A floor-standing robot rests on three feet, 120° apart. Under each foot a plate spreads the load on plain concrete. Sizes are from the robot's vertical axis, with x running out through the middle of the foot.

- A pad 18 mm thick is welded on top. It reaches from x = 275 to 410 and 205 mm to each side.
- Two M20 bolts come down through the pad at x = 325, y = ±45, and stand out 6 mm below it.
- The foot pulls up with about 18 kN at worst.
- The floor is drilled through the plate after the robot has been levelled. Nuts must be reachable outside the robot's foot, which ends at x = 364.
- All three plates must lie inside a 1.3 m circle.
- Dust and spray; 3,600 a year.

The plate has to carry the pull from the pad out to the anchors. It is laser-cut from 20 mm S235, which welds readily to the pad.

Four 20 mm holes take M16 anchors, at x = 380, y = ±300 and x = 475, y = ±100. All lie about 485 mm from the axis, clear of the foot. If the outer two took the whole 18 kN, 65 mm beyond the pad's edge, bending over 200 mm of width would be 18,000 × 65 / (200 × 20² / 6) = 88 MPa.

Two 26 mm holes make room for the tips of the M20 bolts. Four 8 mm holes hold the plate on the mill while its top edges are chamfered 0.5 mm, and the pad covers them afterwards. The farthest corners lie about 580 mm from the axis, inside the circle. Corners are rounded to 12 mm.

CAD program (build123d, mm):

```python
"""Floor plate."""

import math
from collections import defaultdict, namedtuple
from build123d import *

STOCK = 3  # on cast faces that are machined
LEAD_IN, EDGE_BREAK, FLAT_R, DRILL_POINT = 0.5, 0.5, 10, 0.3
RAMP, RAMP_ANGLE = 2, 30  # lead-in of a bore that an O-ring enters
RAMP_FLARE = 2 * RAMP * math.tan(math.radians(RAMP_ANGLE))  # on the diameter; the rings stand out by 1
PITCH = {3: 0.5, 4: 0.7, 5: 0.8, 6: 1, 8: 1.25, 10: 1.5, 12: 1.75, 14: 1.5, 16: 2, 20: 2.5}
PLATE_T = 20
PLATE_CORNER = 12
PLATE_OUTLINE = [(260, -335), (480, -328), (518, -110), (518, 110), (480, 328), (260, 335)]
ANCHORS = [(380, -300), (475, -100), (475, 100), (380, 300)]
FOOT_BOLTS = [(325, -45), (325, 45)]
CENTRE = [(0, 0)]
CUT = Mode.SUBTRACT
Feature = namedtuple("Feature", "name kind plane d depth spots raw ramp", defaults=(0, CENTRE, 0, False))


def disc(d, z0, z1, plane=Plane.XY, spots=CENTRE, mode=Mode.ADD):
    with BuildSketch(plane.offset(z0)) as outline:
        with Locations(*spots):
            Circle(d / 2)
    extrude(outline.sketch, z1 - z0, mode=mode)


def block(w, h, z0, z1, plane=Plane.XY, spots=CENTRE, r=0, mode=Mode.ADD, taper=0):
    with BuildSketch(plane.offset(z0)) as outline:
        with Locations(*spots):
            RectangleRounded(w, h, r) if r else Rectangle(w, h)
    extrude(outline.sketch, z1 - z0, taper=taper, mode=mode)


def prism(points, z0, z1, plane=Plane.XY, r=0, mode=Mode.ADD, taper=0):
    with BuildSketch(plane.offset(z0)) as outline:
        Polygon(*points, align=None)
        if r:
            fillet(outline.vertices(), r)
    extrude(outline.sketch, z1 - z0, dir=plane.z_dir, taper=taper, mode=mode)


def turned(profile, plane=Plane.XY, mode=Mode.ADD):
    """Revolves (diameter, height) points about the plane's normal."""
    with BuildSketch(Plane(plane.origin, plane.x_dir, -plane.y_dir)) as half:
        Polygon(*[(d / 2, z) for d, z in profile], align=None)
    revolve(half.sketch, Axis(plane.origin, plane.z_dir), mode=mode)


def machine(features, in_jig=False):
    """Cuts faces, bores and holes. A thread is drawn at its major diameter, with the tap drill's hole below; a plain hole that is made in a jig ends in the drill's point."""
    cutters = []
    for f in features:
        if f.kind == "flat":
            block(*f.d, 0, 2 * STOCK, f.plane, r=FLAT_R, mode=CUT)
            continue
        if f.kind == "face":
            profile = [(f.d, f.depth or 2 * STOCK), (f.d, 0)]
        elif f.kind == "tap":
            profile = [(f.d, 1), (f.d, -f.depth), (f.d - PITCH[f.d], -f.depth), (f.d - PITCH[f.d], -f.depth - 2 * PITCH[f.d])]
        elif f.ramp:
            profile = [(f.d + RAMP_FLARE, 0), (f.d, -RAMP), (f.d, -f.depth)]
        elif f.kind == "bore":
            profile = [(f.d + 2 * LEAD_IN, 0), (f.d, -LEAD_IN), (f.d, -f.depth)]
        else:
            profile = [(f.d, 1), (f.d, -f.depth)]
        with BuildPart() as cutter:
            turned([(0, profile[0][1]), *profile, (0, profile[-1][1] - DRILL_POINT * f.d * (in_jig and f.kind in ("drill", "ream")))])
        cutters.append([f.plane.location * Pos(*spot) * cutter.part for spot in f.spots])
    passes, taken = defaultdict(list), []  # features that stand apart are cut together
    for group in cutters:
        boxes = [cutter.bounding_box() for cutter in group]
        turn = max((k + 1 for k, other in taken if any(box.overlaps(other, 1) for box in boxes)), default=0)
        passes[turn] += group
        taken += [(turn, box) for box in boxes]
    for group in passes.values():
        add(group, mode=CUT, clean=False)


PLATE_HOLES = Feature("tooling holes", "drill", Plane.XY.offset(PLATE_T), 8, PLATE_T + 4, [(330, y) for y in (-180, -90, 90, 180)])  # under the pad; they hold the plate on the mill

with BuildPart() as plate:
    prism(PLATE_OUTLINE, 0, PLATE_T, r=PLATE_CORNER)
    chamfer(plate.faces().sort_by(Axis.Z)[-1].edges(), EDGE_BREAK)
    disc(20, 0, PLATE_T, spots=ANCHORS, mode=CUT)
    disc(26, 0, PLATE_T, spots=FOOT_BOLTS, mode=CUT)
    machine([PLATE_HOLES])

result = plate.part
```
